This body carries a hydraulic motor's shaft, whose 39.97 mm spool also distributes the oil. From the rear joint face, the spool's 10 mm ring grooves lie at 49 and 18 mm and its slots at 33.5; at 89.5 a flange enters with a 47.17 x 7 mm spigot and its 44 x 2 O-ring, ahead of a 47 x 8 mm thrust bearing, and takes four M8 screws on 64 mm. The rear stack brings seven 6 mm oil ways on 59 mm, one opposite the ports, M8 bolts in line on 82 mm, a 94 x 2 O-ring, and two check seats, 9.03 x 8.5 mm, whose 5 mm balls need 9.5 mm of depth, on 64 mm at 51.4° either side of two G1/2 ports. Allow for 200 bar, 6.7 kN on the front bearing, 1/2 inch nuts 53.2 mm from the axis, four other bolts on 82.55 mm, and 5,000 a year outdoors.

Ductile iron can be both pressure body and bearing, so the spool runs straight in a ground 40 mm bore. At 5,000 a year I sand-cast it with a core, with 1° of draft from the rear face and 3 mm fillets where the port pad joins, then machine and paint it.

Seven 5.5 mm windows start in the bore at 33.5 mm and slant outward at 35° to meet the oil ways. At that angle the drill enters through the open rear end. The ports are 36 mm apart, wider than the grooves, to give the hose fittings room; 10 mm drillings join them, passing between two oil ways.

The bell is 106 mm across for the rear bolts. The neck narrows to 82.5 mm at the front, so the mounting nuts clear it, and four shallow scallops clear the other bolts. Channels 1 mm deep bring leakage to the check valves, and 4 mm passages with slanted 3.5 mm holes link those to the grooves.

CAD program (CadQuery, mm):

```python
"""Housing."""

import cadquery as cq
from math import cos, radians, sin, tan

CHAMBERS = 7
FRONT = -90  # direction of the first chamber, its oil way and its bolt
OIL_CIRCLE, OIL_D = 59, 6
EDGE = 0.5
BOLT_CIRCLE = 82
RING_GROOVE_D, RING_GROOVE_W, RING_GROOVE_H = 98.4, 2.7, 1.5
BLEED_D, BLEED_W, BLEED_H = 88.5, 2.5, 1  # a ring through the bolt holes leads leakage from each joint to the case
HOUSING_L, DRAFT = 89.5, 1
BELL_D, BELL_H = 106, 23
NECK_D, NECK_Z = 82.5, 29.5
SCALLOP_D, SCALLOP_H = 12, 3.5  # room for the bolts of the four-hole flange that the housing also takes
BORE = 40  # valve sleeve and plain bearing in one: the spool runs on an oil film, on the lands outside its galleries
RECESS_D = 45  # leads the case's oil round the end of the spool
MOUTH_D, MOUTH_H = 47.2, 16  # centres the thrust bearing's housing washer and the flange
LEAD_D, LEAD_H = MOUTH_D + 1.5, 1.3  # a lead-in wider than the flange's O-ring
PAD_W, PAD_L, PAD_Y = 38, 72, 57
PORT_D = 20.955
PORT_DRILL = 19
PORT_THREAD, PORT_DEPTH = 19, 22  # 14.5 of full thread, and the tap's lead
PORTS = [53, 17]  # A, B
VALVE_Z, OIL_DEPTH = 33.5, 51
WINDOW_D, SLANT = 5.5, 35  # drilled and reamed through the open rear end, at that angle to the axis
M8 = 8
M8_DRILL = 6.8
M8_THREAD = 16
M8_DEPTH = 18.5
CHECK_ANGLES, CHECK_CIRCLE = [-FRONT - 360 / CHAMBERS, -FRONT + 360 / CHAMBERS], 64
CHECK_BORE, CHECK_DEPTH, CHANNEL_W, CHANNEL_L = 9, 9.5, 12, 38
RETURN_D, RETURN_DEPTH, CROSS_D = 4, 38, 3.5
RETURN_CIRCLE = CHECK_CIRCLE - RETURN_D  # off the valve's axis, so that the lifted ball cannot shut it
PILOT_D = 82.55
SCREW_CIRCLE = 64
SCREWS = 4
GALLERY_W = 10
GALLERY_SPACING = 31
GALLERIES = [VALVE_Z + GALLERY_SPACING / 2, VALVE_Z - GALLERY_SPACING / 2]


def polar(radius, angle):
    return radius * cos(radians(angle)), radius * sin(radians(angle))


def seven(circle, start=FRONT):
    return [polar(circle / 2, start + k * 360 / CHAMBERS) for k in range(CHAMBERS)]


def turned(*points):
    """Revolves an outline of (radius, z) about z."""
    return cq.Workplane("XZ").polyline(points).close().revolve()


def joint_grooves(face):
    """The O-ring groove and the bleed ring, in the joint face at that height."""
    rings = cq.Workplane("XY")
    for outside, width, depth in ((RING_GROOVE_D, RING_GROOVE_W, RING_GROOVE_H), (BLEED_D, BLEED_W, BLEED_H)):
        ring = cq.Workplane("XY", origin=(0, 0, face)).circle(outside / 2).circle(outside / 2 - width).extrude(depth, both=True)
        rings = rings.add(ring)
    return rings.combine()


def blind_hole(at, way, diameter, depth):
    """A drilled hole with its 118 degree point, from that place and in that direction."""
    point = diameter / 2 / tan(radians(59))
    drill = turned((0, 0), (diameter / 2, 0), (diameter / 2, depth), (0, depth + point))
    return drill.val().moved(cq.Plane(at, normal=way).location)


def housing_body(stock=0):
    """The cast outside, with machining stock on its three flat faces."""
    slope, top, half = tan(radians(DRAFT)), HOUSING_L + stock, PAD_W / 2
    pad_section = (  # carries the ports
        cq.Sketch()
        .polygon([(-half - stock * slope, -stock), (half + stock * slope, -stock), (half - PAD_L * slope, PAD_L),
                  (PAD_L * slope - half, PAD_L), (-half - stock * slope, -stock)])
        .vertices(">Y")
        .fillet(14)
    )
    pad = cq.Workplane("XZ").placeSketch(pad_section).extrude(-PAD_Y - stock)

    shoulder = (BELL_D / 2 - BELL_H * slope, BELL_H)
    neck = (NECK_D / 2 + (HOUSING_L - NECK_Z) * slope, NECK_Z)
    section = (
        cq.Sketch()
        .polygon([(0, -stock), (BELL_D / 2 + stock * slope, -stock), shoulder, neck,
                  (NECK_D / 2 - stock * slope, top), (0, top), (0, -stock)])
        .vertices(cq.selectors.NearestToPointSelector((*shoulder, 0)))
        .fillet(2)
        .reset()
        .vertices(cq.selectors.NearestToPointSelector((*neck, 0)))
        .fillet(4)
    )
    # the seam between the pad and the turned body is rounded
    seam = cq.selectors.BoxSelector(
        (-half - 1, NECK_D / 2 - 11, -stock - 1), (half + 1, PAD_Y - 1, PAD_L + 1), boundingbox=True
    )
    return cq.Workplane("XZ").placeSketch(section).revolve().union(pad).edges(seam).fillet(3)


def slanted(angle, z, circle, forward=1):
    """A hole from the bore out to a passage on that circle: where it starts, the way it points, and its length."""
    way = cq.Vector(*polar(sin(radians(SLANT)), angle), forward * cos(radians(SLANT)))
    return cq.Vector(*polar(BORE / 2, angle), z), way, (circle - BORE) / 2 / sin(radians(SLANT))


def windows():
    return [slanted(FRONT + k * 360 / CHAMBERS, VALVE_Z, OIL_CIRCLE) for k in range(CHAMBERS)]


def returns():
    """From each gallery to its check valve: A is drilled through the front end, B through the rear."""
    return [slanted(angle, z, RETURN_CIRCLE, forward) for angle, z, forward in zip(CHECK_ANGLES, GALLERIES, (-1, 1))]


bore, recess, mouth, step = BORE / 2, RECESS_D / 2, MOUTH_D / 2, HOUSING_L - MOUTH_H
housing = housing_body().cut(
    turned((0, 0), (recess, 0), (recess, BLEED_H), (bore + EDGE, BLEED_H), (bore, BLEED_H + EDGE), (bore, step - EDGE), (bore + EDGE, step),
           (mouth, step), (mouth, HOUSING_L - LEAD_H), (LEAD_D / 2, HOUSING_L), (0, HOUSING_L))
)
housing = housing.cut(joint_grooves(0))

up, down = (0, 0, 1), (0, 0, -1)
for angle in CHECK_ANGLES:
    # a channel from the bore, over the valve, to the bleed ring
    channel = (
        cq.Workplane("XY")
        .center(CHANNEL_L / 2, 0)
        .slot2D(CHANNEL_L + CHANNEL_W, CHANNEL_W)
        .extrude(BLEED_H)
        .rotate((0, 0, 0), (0, 0, 1), angle)
    )
    valve = cq.Workplane("XY").center(*polar(CHECK_CIRCLE / 2, angle)).circle(CHECK_BORE / 2).extrude(CHECK_DEPTH)
    housing = housing.cut(channel).cut(valve)
    housing = housing.cut(blind_hole((*polar(RETURN_CIRCLE / 2, angle), 0), up, RETURN_D, RETURN_DEPTH))

housing = housing.cut(cq.Workplane("XY").pushPoints(seven(BOLT_CIRCLE)).circle(M8 / 2).extrude(M8_THREAD))
for x, y in seven(BOLT_CIRCLE):
    housing = housing.cut(blind_hole((x, y, 0), up, M8_DRILL, M8_DEPTH))
for x, y in seven(OIL_CIRCLE):
    housing = housing.cut(blind_hole((x, y, 0), up, OIL_D, OIL_DEPTH))
for holes, diameter in ((windows(), WINDOW_D), (returns(), CROSS_D)):
    for at, way, length in holes:
        housing = housing.cut(blind_hole(at - way * diameter, way, diameter, diameter + length))

rear_face = cq.Workplane("XY", origin=(0, 0, HOUSING_L))  # despite its name, the front face, which takes the flange
housing = housing.cut(rear_face.polarArray(SCREW_CIRCLE / 2, 0, 360, SCREWS).circle(M8 / 2).extrude(-M8_THREAD))
for k in range(SCREWS):
    housing = housing.cut(blind_hole((*polar(SCREW_CIRCLE / 2, k * 360 / SCREWS), HOUSING_L), down, M8_DRILL, M8_DEPTH))
housing = housing.cut(rear_face.polarArray(PILOT_D / 2, 45, 360, 4).circle(SCALLOP_D / 2).extrude(-SCALLOP_H))

for port, gallery in zip(PORTS, GALLERIES):
    pad_face = cq.Workplane("ZX", origin=(0, PAD_Y, port))
    housing = housing.cut(pad_face.circle(PORT_D / 2).extrude(-PORT_THREAD))
    housing = housing.cut(pad_face.circle(PORT_DRILL / 2).extrude(-PORT_DEPTH))
    housing = housing.cut(cq.Workplane("ZX", origin=(0, 0, gallery)).circle(GALLERY_W / 2).extrude(PAD_Y))

result = housing
```
